A sheet-steel saddle with a lifting magnet has to go on a robot's standard tool flange, but the flange's screws would fall in the saddle's bends. Bridge the two.

Angles count from the flange's locating pin, anticlockwise as seen from the saddle. Flange: 80 H7 recess, 8 deep; six M10 threads, 17 deep, on a 125 mm circle, first at 30°; a 10 mm pin at 62.5 mm radius that stands 10.5 mm out; rim 160 mm. Saddle: 8 mm thick, flat over 116 mm; eight 11 mm holes on an 88 mm circle, first at 22.5°; two 10.1 mm holes for pins on a 120 mm circle, at 60° and 240°.

The load is 210 kg, 240 mm beyond the flange and 270 mm off its axis. The wrist can twist with 2,000 N m at its peak. The magnet must return to the same place after removal. 1,500 a year.

Two screw circles must pass through one round body, so I turn it from C45: 160 mm across like the flange's rim, 44 high, with a 40 mm hole through it, and blackened.

Towards the flange a 79.97 mm spigot, 6 long, centres it in the recess, and a reamed 10.03 mm hole slips over the pin. Six counterbores, 13 deep, sink the M10 heads below the face, so the saddle lies flat. A 45 mm screw then engages 14 mm.

Towards the saddle there are eight M10 threads, 20 deep. At 25 kN each and a friction of 0.15 they hold 8 × 25 × 0.15 × 0.044 = 1.3 kN m, well over the load's static 0.56. The 2.0 peak is more, so two reamed 10 mm holes take pressed dowels. The dowels carry the rest and bring the saddle back to its place.

CAD program (CadQuery, mm):

```python
"""Adapter."""

import math
import cadquery as cq

LEAD = 0.5  # lead-in of turned edges
PLAY = 0.03  # off a pilot's diameter
PITCH = {3: 0.5, 4: 0.7, 5: 0.8, 6: 1, 8: 1.25, 10: 1.5, 12: 1.75, 16: 2}
CLEARANCE = {3: 3.4, 4: 4.5, 5: 5.5, 6: 6.6, 8: 9, 10: 11, 12: 13.5, 16: 17.5}
CARBIDE_TIP = 0.18


def polar(r, angle):
    return (r * math.cos(math.radians(angle)), r * math.sin(math.radians(angle)))


def circle_of(r, count, first=0):
    return [polar(r, first + k * 360 / count) for k in range(count)]


FLANGE_HOLES = circle_of(62.5, 6, 30)
FLANGE_PIN = [(62.5, 0)]
FLANGE_PILOT = 80
FLANGE_RIM = 160
ADAPTER_HIGH, ADAPTER_SCREWS, ADAPTER_PINS = 44, circle_of(44, 8, 22.5), circle_of(60, 2, 60)


def tapped(d, depth):
    """A thread, and the tap drill's hole three pitches deeper."""
    pitch = PITCH[d]
    core, drill = d - pitch, depth + 3 * pitch
    return (
        cq.Workplane("XZ")
        .polyline([
            (0, -drill - CARBIDE_TIP * core),
            (core / 2, -drill),
            (core / 2, -depth),
            (d / 2, -depth),
            (d / 2, 0),
            (0, 0),
        ])
        .close()
        .revolve(360, (0, 0, 0), (0, 1, 0))
        .val()
    )


pilot = (
    cq.Workplane("XY")
    .circle((FLANGE_PILOT - PLAY) / 2)
    .extrude(-6)
    .faces("<Z").edges()
    .chamfer(LEAD)
)

adapter = (
    cq.Workplane("XY")
    .circle(FLANGE_RIM / 2)
    .extrude(ADAPTER_HIGH)
    .edges("%CIRCLE")
    .chamfer(LEAD)
    .union(pilot)
    .faces(">Z").workplane(origin=(0, 0, 0))
    .hole(40)
    .edges(cq.selectors.RadiusNthSelector(0))
    .chamfer(LEAD)
)

adapter = (
    adapter
    .faces(">Z").workplane(origin=(0, 0, 0))
    .pushPoints(FLANGE_HOLES)
    .cboreHole(CLEARANCE[10], 18, 13)
    .faces(">Z").workplane(origin=(0, 0, 0))
    .pushPoints(FLANGE_PIN)
    .hole(10 + PLAY)
    .faces(">Z").workplane(origin=(0, 0, 0))
    .pushPoints(ADAPTER_PINS)
    .hole(10)
)

thread = tapped(10, 20)
screws = (
    cq.Workplane("XY", origin=(0, 0, ADAPTER_HIGH))
    .pushPoints(ADAPTER_SCREWS)
    .eachpoint(lambda loc: thread.moved(loc), True)
)

result = adapter.cut(screws)
```
